Job: keep hose water (IP65) out of the motor bay of a tracked robot, at the joint between a welded steel frame and its flat lid. There is oil and grease about, and the lid comes off for service. One per robot, 60 a year.

All sizes are from the bay's centre, x along the robot. The frame's opening is 459 mm in x by 374 mm in y, with 10 mm corners. The lid is 519 by 446 mm, with 8 mm corners.

Fourteen M10 screws pull the lid down. Their threaded holes run right through the frame into the bay, so each screw has a sealing washer with a rubber lip under its head. Eight stand at y ±203, at x ±81.5 and ±244.5. Six stand at x ±244.5, at y 0 and ±101.5.

Neither face is ground or grooved, and the frame has been welded. The hull's vent relieves inside pressure at 0.1 bar.

A cord would need a groove, and neither face has one. I use a flat full-face seal, laser-cut in one piece from NBR sheet, which stands oil and has no joint to leak.

The sheet is 2 mm thick and squeezed to 1.7 mm. That 15% gives the rubber 0.3 mm with which to follow the welded frame.

The outline matches the lid and the inside matches the opening, so the band is 36 mm wide along the sides and 30 mm at the ends. The fourteen 11 mm holes have at least 9.5 mm of rubber on either side, so water between the faces has to cross that width before it reaches a screw. At a screw that outer strip is the whole seal, since water that gets past it can follow the thread down into the bay. Water from above is kept out of the screw holes by the sealing washers, not by this gasket. The screws pass through the gasket and keep it in place, so it needs no glue.

CAD program (CadQuery, mm):

```python
"""Drive gasket. Its x is measured from the robot's origin, so the bay's centre lies at x = -448.5."""

import cadquery as cq

CLEAR = {3: 3.4, 4: 4.5, 5: 5.5, 6: 6.6, 8: 9, 10: 11, 12: 13}  # clearance holes
HULL_OUT = 225
HULL_REAR = -710
HULL_NOSE = 680
GASKET_T = 2
BULKHEADS = (-187, 93)
BAYS = {"Drive": (HULL_REAR, BULKHEADS[0], 4), "Control": (*BULKHEADS, 3), "Battery": (BULKHEADS[1], HULL_NOSE, 5)}  # from, to, screws a side
LID_INSET, LID_SCREW_INSET, BAY_INSET, LID_SCREW_OUT, BAY_OUT = 2, 17, 32, 203, 187


def oblong(x0, x1, y0, y1, radius, thickness):
    """A flat plate with rounded corners, standing on z = 0."""
    return (
        cq.Workplane("XY", origin=((x0 + x1) / 2, (y0 + y1) / 2, 0))
        .rect(x1 - x0, y1 - y0)
        .extrude(thickness)
        .edges("|Z")
        .fillet(radius)
    )


def lid_screws(bay):
    start, end, count = BAYS[bay]
    start, end = start + LID_SCREW_INSET, end - LID_SCREW_INSET
    sides = [(start + (end - start) * k / (count - 1), s * LID_SCREW_OUT) for k in range(count) for s in (-1, 1)]
    return sides + [(x, k * LID_SCREW_OUT / 2) for x in (start, end) for k in (-1, 0, 1)]


def bay_opening(bay, thickness):
    return oblong(BAYS[bay][0] + BAY_INSET, BAYS[bay][1] - BAY_INSET, -BAY_OUT, BAY_OUT, 10, thickness)


def lid_outline(bay, thickness):
    return oblong(BAYS[bay][0] + LID_INSET, BAYS[bay][1] - LID_INSET, LID_INSET - HULL_OUT, HULL_OUT - LID_INSET, 8, thickness)


bay = "Drive"

result = (
    lid_outline(bay, GASKET_T)
    .cut(bay_opening(bay, GASKET_T))
    .faces(">Z")
    .workplane(origin=(0, 0, 0))
    .pushPoints(lid_screws(bay))
    .hole(CLEAR[10])
)
```
